Each driven wheel of a delivery robot hangs on a steel swing arm, pressed down by a coil spring. This part passes the spring's force into the arm. The datum is the arm's flat outer face, at its pivot axis.

- The spring stands upright, 25 mm out from the face and 66 mm ahead of the pivot. Its flat lower end is 40 mm across and sits 4 mm above pivot height.
- A fixed guide rod runs down through the spring and on past this part, where it is 12 mm thick.
- The arm swings 4° each way. Rubber buffers, 22 mm across on the rod, end the travel against this part from above and below.
- Spring force is up to 2,460 N. With the robot laden and its motors at peak torque, the arm rises onto the upper buffer, and spring and buffer together press down with about 2,900 N.
- The tyre's inner face is 48 mm from the arm. A bearing flange ends 104 mm ahead of the pivot.
- Floor water and dirt.
- 600 a year.

The spring pushes 25 mm away from the arm, so the seat is a short cantilever, and its root decides the thickness. The upper buffer presses on the same line, and at their joint 2,900 N the root sees 72.5 N m. A plate 48 mm wide and 8 mm thick has a modulus of 512 mm³, which gives 142 MPa, about 60% of S235's yield.

S235 plate also welds straight to the arm. The blank is laser-cut and painted together with the arm after welding.

It reaches 45 mm out, which just supports the full width of the spring and leaves 3 mm to the tyre. The outer corners are rounded to 10 mm.

The rod stays upright while the plate tilts with the arm. Its opening is therefore a slot, 16 mm fore and aft by 14 mm across, which leaves 2 mm and 1 mm on each side of the rod. Both faces stay flat round the slot for the buffers to land on.

CAD program (build123d, mm):

```python
"""Spring seat. The origin is on the spring's axis at mid-thickness: 25 mm out from the arm's face, 66 mm ahead of the pivot and level with it. x points away from the arm, z up."""

from build123d import *

ARM_X = 132
ARM_T = 10
ARM_OUT = ARM_X + ARM_T
SPRING_X = 167
SEAT_T = 8
STEM_D = 12
CUT = Mode.SUBTRACT


def outline(*corners):
    """A face through corners (u, v) or (u, v, radius)."""
    turn = sum(a[0] * b[1] - b[0] * a[1] for a, b in zip(corners, corners[1:] + corners[:1]))
    with BuildSketch(mode=Mode.PRIVATE) as s:
        Polygon(*[c[:2] for c in corners[::1 if turn > 0 else -1]], align=None)
        for u, v, r in (c for c in corners if len(c) > 2):
            fillet(s.vertices().sort_by_distance((u, v, 0))[0], r)
    return s.sketch


with BuildPart() as p:
    with BuildSketch():
        add(outline((ARM_OUT - SPRING_X, -24), (20, -24, 10), (20, 24, 10), (ARM_OUT - SPRING_X, 24)))
        SlotOverall(STEM_D + 4, STEM_D + 2, rotation=90, mode=CUT)
    extrude(amount=SEAT_T / 2, both=True)

result = p.part
```
